- The trailing arm that carries a drone's camera turret; the aircraft lands on the turret.
- Datum: pan axis; x aft.
- Hinge axis at x −41, 1.5 mm below the housing's seat; its leaf has M2.5 screws at x −33, y ±11.
- Pan housing on top: M2 screws on radius 16, at 60°, 180° and 300°. A 22 mm spindle flange turns inside the arm.
- A 2 mm pin on the turning part, radius 12.4, stands at 60° when the camera looks ahead. The arm must stop it at ±171°.
- Processor on top: M2 screws from below at x −24.5, y ±20.
- Buffers, 18 mm across, press down at x 17, y ±26.5.
- At rest the arm lies on 10 mm washers at x 28.5, y ±32, under bosses 7 mm across.
- The opening is 72.2 mm wide; ahead of x −7.6 it narrows, to 45.2 mm at x −37.6.
- Landing: 400 N up; or 304 N up with 152 N aft, 70 mm below the housing's seat.
- Salt water. 100 a year.

The sliding landing is the worse one. About the hinge, 304 N at 41 mm and 152 N at 68.5 mm make 22.9 N m, so the buffers push back with 394 N. At the pan axis, 17 mm ahead of them, the arm bends with 6.7 N m.

Flat plate suits everything that bolts on. At 71 mm wide, less a 27.6 mm hole, 43 mm remains; in 3 mm plate that gives 103 MPa. In 2 mm it would be 232 MPa, nearly the yield of 6061-T6. Three millimetres also hold the M2 and M2.5 threads.

The laser cuts the pan stop for nothing: a tooth 1.9 mm wide points into the hole opposite the pin's forward position, 0.4 mm clear of the flange. The plate narrows to 44 mm at the hinge. Its rear corners are notched round the bosses with 0.6 mm of play, so the washers catch its edge by 0.9 mm. Screw holes are drilled for accuracy, and anodising keeps salt off.

CAD program (build123d, mm):

```python
"""Turret base. The trailing arm, drawn with the pan axis at x 153 and its underside at z 0; a tooth in the spindle's hole stops the pan both ways."""

import math
from build123d import *

LEFT, RIGHT = -1, 1
CLEAR = {1.6: 1.8, 2: 2.4, 2.5: 2.9, 3: 3.4}  # clearance holes
TURRET_X = 153
PAN_SCREW_R = 16
PAN_STOP, PAN_STOP_R, PAN_STOP_AT, PAN_STOP_PIN = 171, 12.4, 60, (2, 8)
SPINDLE_FLANGE_D = 22
BASE_T = 3
BASE_NOSE = (116, 22)
BASE_SHOULDER = (146, 35.5)
BASE_TO = 181.5
BASE_PLAY = 0.6
ARM_PIVOT_X = 112
LEAF_SCREW_X = 8
LEAF_SCREW_Y = 11
REST_Y = 32
REST_BOSS_D = 7


def polar(radius, degrees):
    return Vector(radius * math.cos(math.radians(degrees)), radius * math.sin(math.radians(degrees)))


LEAF_SCREWS = {end: [(ARM_PIVOT_X + end * LEAF_SCREW_X, side * LEAF_SCREW_Y) for side in (LEFT, RIGHT)] for end in (-1, 1)}  # fixed leaf, moving leaf
RESTS = [(BASE_TO, side * REST_Y) for side in (LEFT, RIGHT)]


def base_outline(margin, rear, z):
    """The trailing arm in plan: narrow at its hinge, and notched for the bosses that it rests by."""
    half = [(x - margin, y + margin) for x, y in (BASE_NOSE, BASE_SHOULDER)] + [(rear, BASE_SHOULDER[1] + margin)]
    with BuildSketch(Plane.XY.offset(z)) as outline:
        Polygon(*[(x, -y) for x, y in half], *half[::-1], align=None)
        boss = REST_BOSS_D + 2 * (BASE_PLAY - margin)
        with Locations(*[(x + 10, y + math.copysign(10, y)) for x, y in RESTS]):
            RectangleRounded(20 + boss, 20 + boss, boss / 2, mode=Mode.SUBTRACT)
    return outline.sketch


PAN_SCREWS = [tuple(polar(PAN_SCREW_R, 60 + 120 * k))[:2] for k in range(3)]
GIMBAL_UNIT_X = -24.5
GIMBAL_UNIT_SCREW_Y = 20
BASE_TAPS = [(2, (TURRET_X + x, y)) for x, y in PAN_SCREWS] + [(2.5, p) for p in LEAF_SCREWS[1]]
GIMBAL_UNIT_SCREWS = [(TURRET_X + GIMBAL_UNIT_X, side * GIMBAL_UNIT_SCREW_Y) for side in (LEFT, RIGHT)]

pin_r = PAN_STOP_PIN[0] / 2
tooth = 2 * (PAN_STOP_R * math.sin(math.radians(PAN_STOP)) - pin_r)
with BuildSketch() as hole:
    Circle(PAN_STOP_R + pin_r + 0.4)
    with PolarLocations(SPINDLE_FLANGE_D / 2 + 0.4, 1, PAN_STOP_AT + 180):
        Rectangle(5, tooth, align=(Align.MIN, Align.CENTER), mode=Mode.SUBTRACT)
with BuildPart() as part:
    with BuildSketch():
        add(base_outline(0, BASE_TO, 0))
        with Locations((TURRET_X, 0)):
            add(hole.sketch, mode=Mode.SUBTRACT)
        for d, p in BASE_TAPS:
            with Locations(p):
                Circle(d / 2, mode=Mode.SUBTRACT)
        with Locations(*GIMBAL_UNIT_SCREWS):
            Circle(CLEAR[2] / 2, mode=Mode.SUBTRACT)
    extrude(amount=BASE_T)

result = part.part
```
